This is the body of a 3.9 kg transfer switch on a vehicle wall; it must also earth what it holds. From the middle of the back's outer face (x right, y up, z outward), a switching plate takes four M4 screws at x 10 ± 42.5, y 3 ± 61.5. Flat end plates, 193 x 127.5 x 1, fill y 134 to 135 at both ends, each with two 3.2 rivets at x ±88.5, z 103. A lid, 198 x 273 inside, closes at z 130; its hooks, 14 x 4, enter one side at y ±66, z 118.5, and an M4 screw enters the other at y 0. An earth bar, 9.5 thick and 76 long, stands on the left side from z 82.5, centred at y -86, with a 5 mm rivet there and an M4 screw at y -116, both at z 87. No. 10 wall screws must be reachable with the lid on. The cabinet is dry, there is no paint line, and 20,000 are needed a year.

Without a paint line, galvanised sheet is the plain choice. I use 1 mm, blanked and pierced in a die, then folded on the brake with one inside radius of 1.

The back and sides form a U, 197 wide. Flanges 20 wide turn in from the sides, and a lip 16 high rises from the back. Their faces stand 1 apart, so each end plate slides between them and needs only its two rivets. Slits 2 wide free the lip's ends for folding.

Four ears carry 6 mm holes, 170 x 286 apart. They lie 5.5 outside the lid, so a driver passes it.

Both sides have hook slots of 15 x 5.5 and a drawn collar, so the lid fits either way round. The collar makes 2.2 of thread from 1 mm sheet, about three M4 pitches. Two lanced shelves support the earth bar. The back has four 5 mm holes for weld nuts, and six further 6 mm holes.

CAD program (CadQuery, mm):

```python
"""Box."""

import math

import cadquery as cq

SHEET = 1  # also the inside radius of every bend
BEND = 2 * SHEET
BOX_W, BOX_H, BOX_D, OVER_EARS = 197, 272, 128.5, 300
END_Y = BOX_H / 2 - BEND  # inner face of an end wall
FLANGE_W, LIP_L, LIP_H, RELIEF = 20, 138, 16, 2
EAR_W, EAR_R, EAR_X, EAR_Y, FIX_D = 21, 3, 85, 143, 6
BACK_HOLES = [(-60, 98), (60, 98), (-19, -98), (39, -98), (60, -98), (10, -114)]
CORNER_X = 88.5
CORNER_Z = 103
RIVET_HOLE = 3.3
CATCH_SLOT = (15, 5.5)
CATCH_Y = 66
CATCH_Z = 118.5
LID_NOTCH = 4.5
COLLAR_H = 1.2  # drawn collar for the M4 lid screw
NUT_HOLE = 5
BAR_Y = -86
BAR_Z = 82.5
BAR_WAYS = [10 * i for i in range(-3, 4)]
BAR_FIX_Z = 4.5
PEEL_HOLE = 5.1
SHELF, SHELF_YS = (12, 5), (-68, -122)
PLATE_AT = (10, 3)
TROUGH_Y = 61.5
SPACING = 85  # of the plate's screws, in x
PLATE_SCREWS = [(sx * SPACING / 2, sy * TROUGH_Y) for sx in (-1, 1) for sy in (-1, 1)]
CORNERS = [(-CORNER_X, CORNER_Z), (CORNER_X, CORNER_Z)]
NUTS = [(PLATE_AT[0] + x, PLATE_AT[1] + y) for x, y in PLATE_SCREWS]


def both_ends(xs, y):
    return [(x, s * y) for x in xs for s in (-1, 1)]


def flange(at, out, up, length, height):
    """Folds the sheet up at the edge whose middle, on the outer face, is at."""
    normal = cq.Vector(*out).cross(cq.Vector(*up))
    inner = BEND - SHEET
    c = math.sqrt(0.5)
    return (
        cq.Workplane(cq.Plane(origin=at, xDir=out, normal=normal))
        .moveTo(0, 0)
        .threePointArc((BEND * c, BEND - BEND * c), (BEND, BEND))
        .lineTo(BEND, height)
        .lineTo(inner, height)
        .lineTo(inner, BEND)
        .threePointArc((inner * c, BEND - inner * c), (0, SHEET))
        .close()
        .extrude(length / 2, both=True)
    )


side, flat = BOX_W / 2, BOX_W / 2 - BEND

ears = (
    cq.Workplane("XY")
    .pushPoints([(-EAR_X, 0), (EAR_X, 0)])
    .rect(EAR_W, OVER_EARS)
    .extrude(SHEET)
    .edges("|Z")
    .fillet(EAR_R)
)
box = (
    cq.Workplane("XY")
    .rect(2 * flat, 2 * END_Y)
    .extrude(SHEET)
    .union(ears)
    .pushPoints(both_ends([0], END_Y))
    .rect(LIP_L, 2 * BEND)
    .cutThruAll()
    .pushPoints(both_ends([-(LIP_L + RELIEF) / 2, (LIP_L + RELIEF) / 2], END_Y))
    .rect(RELIEF, 2 * (BEND + SHEET))
    .cutThruAll()
    .pushPoints(BACK_HOLES + both_ends([-EAR_X, EAR_X], EAR_Y))
    .circle(FIX_D / 2)
    .cutThruAll()
    .pushPoints(NUTS)
    .circle(NUT_HOLE / 2)
    .cutThruAll()
)

for s in (-1, 1):
    box = box.union(flange((0, s * (END_Y - BEND), 0), (0, s, 0), (0, 0, 1), LIP_L, LIP_H))
    box = box.union(flange((s * flat, 0, 0), (s, 0, 0), (0, 0, 1), 2 * END_Y, BOX_D))
    for e in (-1, 1):
        box = box.union(
            flange(
                (s * side, e * END_Y, (BOX_D + BEND + SHEET) / 2),
                (0, e, 0),
                (-s, 0, 0),
                BOX_D - BEND - SHEET,
                FLANGE_W,
            )
        )
    collar = (
        cq.Workplane("YZ", origin=(s * side, 0, CATCH_Z))
        .circle((4 + SHEET) / 2)
        .extrude(-s * (SHEET + COLLAR_H))
    )
    box = box.union(collar)

# the lid goes on either way round
lid_screws = cq.Workplane("YZ", origin=(0, 0, CATCH_Z)).circle(4 / 2).extrude(side, both=True)
catches = (
    cq.Workplane("YZ", origin=(0, 0, CATCH_Z))
    .pushPoints([(-CATCH_Y, 0), (CATCH_Y, 0)])
    .rect(*CATCH_SLOT)
    .extrude(side, both=True)
    .edges("|X")
    .fillet(0.5)
)
rivets = cq.Workplane("XZ").pushPoints(CORNERS).circle(RIVET_HOLE / 2).extrude(BOX_H, both=True)
box = box.cut(lid_screws).cut(catches).cut(rivets)

# Two lanced shelves and two holes for the earth bar
wall = cq.Workplane("YZ", origin=(-side, 0, 0))
windows = (
    wall.pushPoints([(y, BAR_Z - (SHEET + SHELF[1]) / 2) for y in SHELF_YS])
    .rect(*SHELF)
    .extrude(SHEET)
)
shelves = (
    cq.Workplane("YZ", origin=(SHEET / 2 - side, 0, 0))
    .pushPoints([(y, BAR_Z - SHEET / 2) for y in SHELF_YS])
    .rect(SHELF[0], SHEET)
    .extrude(SHELF[1])
)
peel_hole = (
    cq.Workplane("YZ", origin=(-side, BAR_Y, BAR_Z + BAR_FIX_Z))
    .circle(PEEL_HOLE / 2)
    .extrude(SHEET)
)
notch_hole = (
    cq.Workplane("YZ", origin=(-side, BAR_Y + BAR_WAYS[0], BAR_Z + BAR_FIX_Z))
    .circle(LID_NOTCH / 2)
    .extrude(SHEET)
)
box = box.cut(windows).union(shelves).cut(peel_hole).cut(notch_hole)

result = box
```
